Air for our fogging robot enters through an opening in a curved plastic shell and must reach the blower without leaking into the body, where fog from the room would do harm.

Measure from the robot's upright axis, at the height of the blower's axis:
- The blower's face is upright, at 177 mm, with a 60 mm inlet. A foam ring on it, 62 mm inside and 82 mm outside, should be squeezed from 3 to 2.1 mm.
- The shell's inner face is at 191.3 mm. It curves round the robot's axis and leans inward by 1.5 degrees toward the top. Its opening is 84 mm wide, in line with the blower.
- Four M3 screws pass grille and shell on a pattern of 116 mm along the curve, at radius 195.4, by 80 mm high. Use them for your part too.

The part bears no load but the foam's push. Volume is 300 a year, with no money for a mould.

One end must follow a leaning, curved wall and the other must stand upright, only about 12 mm apart. Printing in PA12 powder makes that shape without a tool, which suits the volume, and nylon is tough enough for the screws' clamping.

The shell end is a 2 mm flange, about 129 x 96 mm, curved and tilted to lie against the shell. Four 3.2 mm holes in its corners share the grille's screws.

The horn itself is 88 mm outside. Its upright face ends 179.1 mm from the robot's axis, which leaves exactly 2.1 mm for the foam. The bore starts at 62 mm, just wider than the blower's inlet, and opens as a cone to between 72 and 77 mm at the flange, so the air is led in gradually. The wall is thickest at the blower end, and this gives the foam ring its full width to seal on.

The part in OpenSCAD (millimetres):

```openscad
// Intake horn. Held inside the shell by the grille's screws. It seals on the blower's face, so the room's fog stays out of the body.
//
// z is the axis of the flange's curve, which leans 1.5 degrees from the robot's upright axis; z = 0 is the flange's mid-height. The flange faces the shell, toward -y, and the horn's other end faces the blower, toward +y.

$fn = 96;

DRAFT = 1.5;
SLOPE = tan(DRAFT);
MIDDLE_Z = 331;
MIDDLE_R = 195.8;
MIDDLE_T = 3;
INTAKE_D = 84;
INTAKE_Z = 388;
GRILLE_W = 132;
GRILLE_H = 96;
GRILLE_T = 2;
GRILLE_CORNER = 8;
GRILLE_R = MIDDLE_R - (INTAKE_Z - MIDDLE_Z) * SLOPE + GRILLE_T / 2 + 0.1;
HORN_D = 88;
HORN_T = 2;
HORN_RING = [62, 82];
HORN_R = GRILLE_R - GRILLE_T / 2 - MIDDLE_T - 0.2;
GRILLE_GRIP = GRILLE_R + GRILLE_T / 2 - HORN_R + HORN_T;
BOARD_HOLE = 3.2;
BLOWER_T = 33;
BLOWER_Y = 144;
FOAM_SQUEEZED = 2.1;

eps = 1;
face = BLOWER_Y + BLOWER_T + FOAM_SQUEEZED;
long = MIDDLE_R - face;

function degrees(angle) = angle * 180 / PI;

function corners(pitch) = [for (i = [-1, 1], j = [-1, 1]) [i * pitch[0] / 2, j * pitch[1] / 2]];

GRILLE_SCREWS = corners([GRILLE_W - 2 * GRILLE_CORNER, GRILLE_H - 2 * GRILLE_CORNER]);

// The plane that looks outward at this bearing, with its y up.
module facing(bearing, radius, z) {
    rotate([0, 0, bearing])
        translate([0, -radius, z])
            rotate([90, 0, 0])
                children();
}

// The plane on the grille's outside, so far round from its middle.
module on_grille(along, z) {
    facing(degrees(along / GRILLE_R), GRILLE_R + GRILLE_T / 2, z) children();
}

// A rounded rectangle that is rolled about z, and reaches so many degrees to each side of -y.
module curved_plate(r0, r1, height, half, corner) {
    difference() {
        rotate([0, 0, -90 - half])
            rotate_extrude(angle = 2 * half, $fn = 720)
                translate([r0, -height / 2])
                    square([r1 - r0, height]);
        for (i = [-1, 1], j = [-1, 1])
            facing(i * half, r0 - eps, j * height / 2)
                linear_extrude(r1 - r0 + 2 * eps)
                    difference() {
                        square(2 * corner, center = true);
                        translate([-i * corner, -j * corner]) circle(corner);
                    }
    }
}

module grille_blank(radius, thickness) {
    difference() {
        curved_plate(radius - thickness, radius, GRILLE_H, degrees(GRILLE_W / 2 / GRILLE_R), GRILLE_CORNER);
        for (p = GRILLE_SCREWS)
            on_grille(p[0], p[1])
                translate([0, 0, -GRILLE_GRIP - eps])
                    cylinder(d = BOARD_HOLE, h = GRILLE_GRIP + 2 * eps);
    }
}

// The horn's own axis, which starts at the blower's face and is level in the robot.
module on_axis() {
    translate([0, -GRILLE_R, 0])
        rotate([0, 0, 180])
            rotate([-DRAFT, 0, 0])
                translate([0, -GRILLE_R, -INTAKE_Z])
                    facing(180, face, INTAKE_Z)
                        children();
}

difference() {
    union() {
        intersection() {
            on_axis()
                rotate_extrude($fn = 192)
                    polygon([[0, 0], [HORN_D / 2 - 1.5, 0], [HORN_D / 2, 1.5], [HORN_D / 2, long], [0, long]]);
            cylinder(r = HORN_R - HORN_T / 2, h = GRILLE_H, center = true, $fn = 720);
        }
        grille_blank(HORN_R, HORN_T);
    }
    on_axis()
        rotate_extrude($fn = 192)
            polygon([[0, -1], [HORN_RING[0] / 2, -1], [HORN_RING[0] / 2, 2], [INTAKE_D / 2, long], [0, long]]);
}
```
